This part closes the open top of a robot's upper-arm cover, while leaving a way in for cables. The cover is a half tube of 80 mm inside diameter round the front of the arm, and the cap sits flush with its upper edge. The arm's structural plate stands across the tube, its front face 17 mm behind the tube's axis. Five leads, 2.5 to 5 mm thick, come down 20 to 30 mm in front of the axis, up to 7 mm to either side. They are already laid, with plugs on, when cover and cap are pushed on together from the front. There is no load but a touch. Two a year, indoors.

Since the leads are in place first, the cap can't have a closed hole. I give it a slot 22 mm wide that starts at the rear edge and ends 36 mm in front of the axis. Cover and cap then slide on from the front, past leads and plugs, with 2 mm to spare beside the outermost lead.

The cap is a disc 79.8 mm across, which leaves 0.1 mm all round for glue in the cover. Its top is 2.5 mm thick. A skirt 8 mm high in all, with a 2.4 mm wall, gives the glue a surface and holds the disc square. In front of the slot the skirt runs on and ties the two halves together.

At the rear the disc is cut straight, 13 mm behind the axis, so it stays 4 mm away from the structural plate.

Two small pieces with a slot and a thin skirt suit powder printing in PA12. They are painted gloss black.

The part in OpenSCAD (millimetres):

```openscad
// Arm cap.

$fn = 192;

ARM_PLATE_X = 17;
ARM_HOUSING = [80, 14];
ARM_COVER_TOP = 8;
CAP_SLOT = [25, 22];
eps = 0.01;

module block(xs, ys, zs) {
    translate([xs[0], ys[0], zs[0]])
        cube([xs[1] - xs[0], ys[1] - ys[0], zs[1] - zs[0]]);
}

module rod(d, z0, z1) {
    translate([0, 0, z0])
        cylinder(d = d, h = z1 - z0);
}

module outline(xs, ys, radius) {
    offset(r = radius)
        offset(delta = -radius)
            translate([xs[0], ys[0]])
                square([xs[1] - xs[0], ys[1] - ys[0]]);
}

difference() {
    rod(ARM_HOUSING[0] - 0.2, ARM_COVER_TOP - 8, ARM_COVER_TOP);
    rod(ARM_HOUSING[0] - 5, ARM_COVER_TOP - 8 - eps, ARM_COVER_TOP - 2.5);
    block([-ARM_HOUSING[0], 4 - ARM_PLATE_X], [-50, 50], [-20, 20]);
    translate([0, 0, -eps])
        linear_extrude(2 * ARM_COVER_TOP)
            outline([-ARM_HOUSING[0], CAP_SLOT[0] + CAP_SLOT[1] / 2],
                    [-CAP_SLOT[1] / 2, CAP_SLOT[1] / 2], radius = 8);
}
```
